Please design the flat die of a feed pellet mill. It turns at 341 rpm under three rollers and must form 80 kg/h of ground feed into 4 mm strands.

The rollers cover the track between radii 24 and 63, and each presses down with 3 kN. The die stands on a Ø46 hub. The Ø30 shaft passes through it with two opposite keys, 8 mm wide, and brings up to 167 N m. The shaft's Ø30 seat ends 27 mm above the hub; there a Ø45 washer and a nut clamp the die. The housing round it is bored Ø151.

Meal is abrasive, and the rollers wear the face they run on. A farmer with ordinary tools must be able to lift the die out of the housing, and should get as much use from each one as possible. We build 1,000 mills a year, with one die each.

Wear decides the material: 20MnCr5, carburised for a hard face and hard holes over a core that stays tough. The disc is turned, drilled and broached while soft; faces and bore are ground afterwards.

It is Ø150, which leaves 0.5 mm to the housing. At 28 mm thick it stands 1 mm above the shaft's seat, so the washer clamps the die itself.

There are 234 holes of Ø4 in six rings, from radius 28 to 60. Their mouths lie between 25 and 63, all under the rollers. Together they have 2,940 mm². At 80 kg/h and 1.1 g/cm³, 20 cm³/s passes, so strands grow 6.9 mm/s. Between its countersinks each hole keeps Ø4 over 24.5 mm; whether that length presses the strands firm enough is to be tested.

Each hole is countersunk to Ø6 from both faces. The die can therefore be turned over when one face is worn.

With so little gap there is nothing to grip, so two M6 threads near the bore take lifting screws.

The part in CadQuery (millimetres):

```python
"""Die."""

from math import radians, tan
import cadquery as cq

QUENCH_R = 0.5  # the least inside corner of a piece that is hardened
DIE_BORE = 30
KEY_RISE = 3.3
KEYWAY_W = 8.06
DIE_D, DIE_T, DIE_HOLE, DIE_INLET, DIE_LIFT_PCD = 150, 28, 4, 6, 41
DIE_RINGS = [(28 + 6.4 * k, 24 + 6 * k) for k in range(6)]  # radius and number of holes

r, bore = DIE_D / 2, DIE_BORE / 2
lead = (DIE_INLET - DIE_HOLE) / 2 / tan(radians(30))
hole = (
    cq.Workplane("XZ")
    .polyline([
        (0, 0),
        (DIE_INLET / 2, 0),
        (DIE_HOLE / 2, lead),
        (DIE_HOLE / 2, DIE_T - lead),
        (DIE_INLET / 2, DIE_T),
        (0, DIE_T),
    ])
    .close()
    .revolve(360, (0, 0, 0), (0, 1, 0))
)

# one slot across the bore makes both keyways
keyways = (
    cq.Workplane("XY")
    .rect(2 * (bore + KEY_RISE), KEYWAY_W)
    .extrude(DIE_T)
    .edges("|Z")
    .fillet(QUENCH_R)
)

part = (
    cq.Workplane("XY")
    .circle(r)
    .circle(bore)
    .extrude(DIE_T)
    .edges("%CIRCLE")
    .chamfer(0.5)
    .cut(keyways)
)
part = (
    part.faces(">Z")
    .workplane(origin=(0, 0, DIE_T))
    .polarArray(DIE_LIFT_PCD / 2, 90, 360, 2)
    .hole(6)  # M6, for lifting
)
for radius, count in DIE_RINGS:
    holes = (
        cq.Workplane("XY")
        .polarArray(radius, 180 / count, 360, count)
        .eachpoint(lambda place: hole.val().moved(place))
    )
    part = part.cut(holes)

result = part
```
